Between a 58 mm round rotary drive and a 38 mm square cylinder barrel, one part must join the two and feed the cylinder with air at up to 8 bar. From the drive's face, z = 0, a 21 mm bearing stands out 1.5 mm and a 12 mm shaft 3.4 mm, with a circlip that sweeps 18 mm. The barrel has a 20 mm spigot, 3.8 mm long, which traps a cushion ring of 16 mm (rim 17.6 x 1.2, 0.8 mm behind it). The retracted piston's 12 mm magnet reaches 6.4 mm behind the barrel's face, and the cushion gives up to 0.9 mm at about 750 N. Four M4 screws enter the barrel at x = ±14, y = ±9.5; four M3 screws enter the drive on a 25 mm radius, at the top, bottom and sides. Two M5 ports are needed near the top: one for the rear chamber, one for a passage at x = -11.6, y = 14.2 with a 3 x 1 O-ring. A 23 x 1 O-ring in the drive's face and an 18 x 1 O-ring on the spigot seal the rear chamber against plain faces of this part. Switch slots at x = ±4.55, y = 10.7 to 17, must run on past the magnet. Yearly need: 1,500.

The length follows from what meets inside: 3.4 mm of shaft, 6.4 mm of piston and 1.2 mm between them, since the cushion gives 0.9 mm. That makes 11 mm, which also holds the 8.5 mm spot face of an M5 port.

It is round and 58 mm across, so I turn it from 6061-T6 bar in two chuckings. At the rear, a 21 mm recess centres it on the bearing. At the front, a 20 mm bore takes the spigot. The web between them is 2 mm thick behind the cushion.

The M4 heads are sunk from the rear and the M3 heads from the front, outside the barrel. So it goes onto the barrel first, and the drive can be taken off alone.

The switch pockets are 8.5 mm deep and pass the magnet's centre. The 2 mm airways lean to 15 degrees from the vertical, while the ports stand at 30, so the long one reaches the rear chamber past a pocket.

The part in CadQuery (millimetres):

```python
"""Adapter ring."""

from math import cos, radians, sin, tan
import cadquery as cq

DRUM_D, BODY_W = 58, 38
EDGE, LEAD = 0.3, 0.5  # broken edges, lead-in chamfers
DRILL_POINT = 140
PITCH = {2: 0.4, 3: 0.5, 4: 0.7, 5: 0.8, 8: 1, 22: 1.5}
GLAND_DEPTH = 0.78
RING_L = 8.5
REAR_L = 11.5
FRONT_L = 11
ADAPTER_L = 11
X_FRONT = RING_L + REAR_L
X_ADAPTER = X_FRONT + FRONT_L
M3_CLEAR, M3_SINK_D, M3_SINK, M4_CLEAR, M4_SINK_D, M4_SINK = 3.4, 6, 3.4, 4.3, 7.5, 4.4
BEARING_D = 21
BEARING_W = 5
BEARING_RELIEF_D = 19
X_BEARING = 27.5  # the bearing's rear face; the X_ stations run from 31 mm behind this part's z = 0
DRUM_SCREW_R = 25
DRUM_SCREW_ANGLES = (0, 90, 180, 270)
PORT_D, PORT_FACE_D, PORT_FACE_DEPTH, PORT_THREAD, PORT_MOUTH = 5, 8.5, 0.4, 5, 5.4  # M5 air ports
X_CYLINDER_PORT = 37
CYLINDER_PORT_ANGLE = 30
PORT_DEPTH, AIRWAY_D = 6.5, 2
TOP_RECESS_DEPTH = 2
SENSOR_X = 4.55
SENSOR_W = 6.7
SENSOR_DEPTH = 6.3
SWITCH_ROOM, SWITCH_ROOM_R = 8.5, 1.6  # both switch slots run on into the adapter ring, so that a switch reaches the magnet of the retracted piston
BODY_SCREWS = [(x, y) for x in (-14, 14) for y in (-9.5, 9.5)]
PASSAGE, PASSAGE_D, PASSAGE_SEAT_D = (-11.6, 14.2), 3, 5.2  # air to the front chamber
AIRWAY_LEAN, AIRWAY_L = 15, {1: 18.3, -1: 8.3}  # past the switches: from the far port to the rear chamber, from the near one to the passage
SPIGOT_D = 20
SPIGOT_REAR = 3.8
CUSHION_D = 16
CUSHION_T = 2
CUSHION_SINK = 0.8
SPIGOT_ROOM = CUSHION_T - CUSHION_SINK
ADAPTER_CLEAR_DEPTH, ADAPTER_BORE = 3.2, 13


def polar(r, angle):
    """The point at that angle from the top, toward +x."""
    return r * sin(radians(angle)), r * cos(radians(angle))


def turned(profile):
    """Revolves a closed profile of (diameter, z) corners about the z axis."""
    points = [(d / 2, z) for d, z in profile]
    return cq.Workplane("XZ").polyline(points).close().revolve(360, (0, 0, 0), (0, 1, 0))


def placed(tool, plane):
    """Moves a turned tool onto a plane."""
    return cq.Workplane(obj=tool.val().moved(plane.location))


def point_length(d):
    """The length of the drill's point."""
    return d / 2 / tan(radians(DRILL_POINT / 2))


def port_plane(z, angle):
    """The spot face of a port, looking outward."""
    return cq.Plane(origin=(*polar(DRUM_D / 2 - PORT_FACE_DEPTH, angle), z), xDir=(0, 0, 1), normal=(*polar(1, angle), 0))


def port(z, angle):
    """An M5 port: spot face, countersunk mouth, thread and tapping hole."""
    core_d = PORT_D - PITCH[PORT_D]
    tool = turned([
        (0, 1), (PORT_FACE_D, 1), (PORT_FACE_D, 0),
        (PORT_MOUTH, 0), (PORT_D, -(PORT_MOUTH - PORT_D) / 2), (PORT_D, -PORT_THREAD),
        (core_d, -PORT_THREAD), (core_d, -PORT_DEPTH), (0, -PORT_DEPTH - point_length(core_d)),
    ])
    return placed(tool, port_plane(z, angle))


ADAPTER_SEAT = X_BEARING + BEARING_W - X_ADAPTER + 0.05
ADAPTER_FLOOR = ADAPTER_L - SPIGOT_REAR - SPIGOT_ROOM
ADAPTER_PORT = X_CYLINDER_PORT - X_ADAPTER
ADAPTER_IN = [(0, 0), (BEARING_D + 2 * EDGE, 0), (BEARING_D, EDGE), (BEARING_D, ADAPTER_SEAT), (BEARING_RELIEF_D, ADAPTER_SEAT), (BEARING_RELIEF_D, ADAPTER_CLEAR_DEPTH),
              (ADAPTER_BORE, ADAPTER_CLEAR_DEPTH), (ADAPTER_BORE, ADAPTER_FLOOR - CUSHION_SINK), (CUSHION_D, ADAPTER_FLOOR - CUSHION_SINK), (CUSHION_D, ADAPTER_FLOOR),
              (SPIGOT_D, ADAPTER_FLOOR), (SPIGOT_D, ADAPTER_L - LEAD), (SPIGOT_D + 2 * LEAD, ADAPTER_L), (0, ADAPTER_L)]
SWITCHES = [(side * SENSOR_X, BODY_W / 2 - TOP_RECESS_DEPTH - SENSOR_DEPTH / 2) for side in (-1, 1)]


def airway_plane(side):
    """Halfway down a cylinder port, looking along its airway."""
    return cq.Plane(origin=(*polar(DRUM_D / 2 - PORT_FACE_DEPTH - PORT_DEPTH / 2, side * CYLINDER_PORT_ANGLE), ADAPTER_PORT), xDir=(0, 0, 1),
                    normal=(*polar(-1, side * (CYLINDER_PORT_ANGLE - AIRWAY_LEAN)), 0))


top = cq.Workplane("XY", origin=(0, 0, ADAPTER_L))

piece = (
    cq.Workplane("XY")
    .circle(DRUM_D / 2)
    .extrude(ADAPTER_L)
    .edges("%CIRCLE")
    .chamfer(EDGE)
    .cut(turned(ADAPTER_IN))
    .faces("<Z")
    .workplane(origin=(0, 0, 0))
    .pushPoints(BODY_SCREWS)
    .cboreHole(M4_CLEAR, M4_SINK_D, M4_SINK)
    .copyWorkplane(top)
    .pushPoints([polar(DRUM_SCREW_R, a) for a in DRUM_SCREW_ANGLES])
    .cboreHole(M3_CLEAR, M3_SINK_D, M3_SINK)
)

switch_room = top.pushPoints(SWITCHES).rect(SENSOR_W, SENSOR_DEPTH).extrude(-SWITCH_ROOM).edges("|Z").fillet(SWITCH_ROOM_R)
piece = piece.cut(switch_room)

for side, length in AIRWAY_L.items():
    airway = turned([(0, 0), (AIRWAY_D, 0), (AIRWAY_D, length), (0, length + point_length(AIRWAY_D))])
    piece = piece.cut(port(ADAPTER_PORT, side * CYLINDER_PORT_ANGLE)).cut(placed(airway, airway_plane(side)))

passage = turned([
    (0, ADAPTER_L), (PASSAGE_SEAT_D, ADAPTER_L), (PASSAGE_SEAT_D, ADAPTER_L - GLAND_DEPTH),
    (PASSAGE_D, ADAPTER_L - GLAND_DEPTH), (PASSAGE_D, ADAPTER_PORT - 1), (0, ADAPTER_PORT - 1 - point_length(PASSAGE_D)),
])
piece = piece.cut(passage.translate((*PASSAGE, 0)))

result = piece
```
